- End rib of a drone's inner wing panel. The removable outer panel butts against it.
- Datum: spar axis for y (aft), flat underside of the wing for z.
- Wing here: leading edge at y −102.6, trailing edge at y 190. The rib is bonded between 1 mm skins.
- Spar: 24 mm square tube, centred at z 13.2, running through to the break.
- Locating pin: 6 mm, fixed in the outer panel, enters at y −68, z 13 and must slide.
- Electrical socket: 12 mm round, bonded at y 27, z 14.
- A 3 mm rear spar butts on the rib's inner face from y 91 to y 94.
- Load: the outer panel's twist, about 5 N m round the spar.
- Two per aircraft, 300 a year.

The pin and the spar take the twist between them: 5 N m over 68 mm is 74 N on the pin. In 4 mm birch plywood that is 74 / (6 × 4) = 3 MPa of bearing pressure, which the wood carries without a metal bush. Plywood also bonds readily to skins and spar, and a laser cuts the whole outline in one pass. Varnish must seal it.

The pin's hole is 6.2 mm, so the panel slides on without binding. The socket has 0.2 mm for glue.

The spar's underside lies only 0.2 mm above the lower skin. Its 24.2 mm cut-out therefore breaks through the lower edge, and the skin closes the gap. This avoids a sliver of wood that would snap off.

The outline stands 0.15 mm inside the skins for glue. It stops 18 mm short of the trailing edge, where the wing is too thin for a useful rib. A 30 × 10 mm window behind the socket and a 7 mm hole further aft complete it.

CAD program (build123d, mm):

```python
"""Rib 3. The spar's axis, from which the brief measures y, lies at y = 130 here; z = 0 is the wing's flat underside."""

import math
from build123d import *

SIDES = (1, -1)  # port, starboard
SUB = Mode.SUBTRACT
FAR = 2000
BOND = 0.15  # glue line
SEAM = 0.2  # gap between skins that butt
WING_BOLT_Y = (130, 250)
INCIDENCE = 1.5
TE_Y = 320
ROOT_X, BREAK_X, KINK_X, TIP_X = 90, 560, 1463, 1692
PLANFORM = [(ROOT_X, 320), (KINK_X, 240), (TIP_X, 118)]  # x, chord
SKIN = 1.0
BACK_SLOPE = 9
SPAR_Y, SPAR_Z = WING_BOLT_Y[0], 13.2
CENTRE_SPAR, JOINER, OUTER_SPAR = (24, 1.9, 62, BREAK_X - SEAM), (20, 1.9, 360, 960), (16, 1.5, 860, 1462)
DOWEL_AT = (62, 13)
WEB_Y = 221
RIBS = {1: (91.7, 3), 3: (557.8, 4), 4: (562.2, 4), 9: (1459, 3), 10: (1577.6, 3)}  # station: x, thickness
CABLE_Y, CABLE_Z, PLUG_D = 157, 14, 12
HINGE_Y = 235
HINGE_R = 8.8
RIB_WINDOW, RIB_WINDOW_AT = (30, 10, 4.5), (190, 12)


def tan(degrees):
    return math.tan(math.radians(degrees))


def row_at(rows, place):
    """The row between the given ones, or beyond their ends, at that place."""
    a, b = next(((a, b) for a, b in zip(rows, rows[1:]) if place <= b[0]), rows[-2:])
    return tuple(u + (v - u) * (place - a[0]) / (b[0] - a[0]) for u, v in zip(a, b))


def holes(d, *centres):
    """Round holes in the sketch being built."""
    with Locations(*centres):
        Circle(d / 2, mode=SUB)


def windows(width, height, radius, *centres, mode=SUB):
    """Rectangles with round or sharp corners in the sketch being built."""
    with Locations(*centres):
        RectangleRounded(width, height, radius, mode=mode) if radius else Rectangle(width, height, mode=mode)


def chord_at(x):
    return row_at(PLANFORM, abs(x))[1]


def foil_line(chord, face, inset):
    """One face of the airfoil in the chord plane (1 upper, -1 lower): the poles of its nose curve, and its trailing end."""
    lead = TE_Y - chord
    straight = lambda part, slope: (TE_Y - part * chord, face * (SKIN - inset + part * chord * tan(slope)))
    if face > 0:
        poles = [(lead + inset, 0), (lead + inset, 0.05 * chord - 0.7 * inset), (lead + 0.14 * chord + 0.2 * inset, 0.105 * chord - 1.1 * inset), straight(0.6, BACK_SLOPE), straight(0.38, BACK_SLOPE)]
    else:
        poles = [(lead + inset, 0), (lead + inset, 0.85 * inset - 0.025 * chord), straight(0.9, INCIDENCE), straight(0.72, INCIDENCE)]
    return poles, straight(0, 0)


def foil(chord, inset=0.0, end=TE_Y):
    """The whole airfoil in the wing's frame, cut off at y = end."""
    with BuildSketch() as section:
        with BuildLine():
            tails = []
            for face in SIDES:
                poles, trail = foil_line(chord, face, inset)
                tails.append(row_at([poles[-1], trail], TE_Y - 12 * (inset > 0.5)))
                Bezier(*poles)
                Line(poles[-1], tails[-1])
            Line(*tails)
        make_face()
    with BuildSketch() as laid:
        add(section.sketch.moved(Pos(TE_Y, SKIN) * Rot(0, 0, -INCIDENCE) * Pos(-TE_Y, 0)))
        if end < TE_Y:
            windows(FAR, FAR, 0, (end + FAR / 2, 0))
    return laid.sketch


station = 3

x, thickness = RIBS[station]
at_break, in_tip = abs(x - BREAK_X) < 5, x > KINK_X
chord = chord_at(x + thickness / 2)
with BuildPart() as piece:
    with BuildSketch(Plane.YZ):
        add(foil(chord, SKIN + BOND, WEB_Y if station == 1 else TE_Y - 18))
        if in_tip:
            holes(8, (TE_Y - 0.75 * chord, 9), (TE_Y - 0.6 * chord, 9))
        else:
            side = next(s for s, _, start, end in (CENTRE_SPAR, JOINER, OUTER_SPAR) if start < x < end)
            windows(side + 0.2, side + 0.2, 0, (SPAR_Y, SPAR_Z))
            if side == CENTRE_SPAR[0]:
                windows(side + 0.2, 4, 0, (SPAR_Y, 0))
            holes(PLUG_D + 0.2, (CABLE_Y, CABLE_Z))
            windows(*RIB_WINDOW, RIB_WINDOW_AT)
            if at_break:
                holes(6.2 if x < BREAK_X else 6.1, DOWEL_AT)
                holes(9 if x > BREAK_X else 7, (HINGE_Y, HINGE_R) if x > BREAK_X else (HINGE_Y + 12, HINGE_R - 1))  # this rib gets the 7 mm hole; the 9 mm one is for the outer panel's rib, where pliers reach the hinge wire
            elif (nose := SPAR_Y - 24 - (TE_Y - 0.9 * chord)) > 16:
                windows(nose, 12, 5.5, (SPAR_Y - 24 - nose / 2, 13))
    extrude(amount=thickness / 2, both=True)

result = piece.part
```
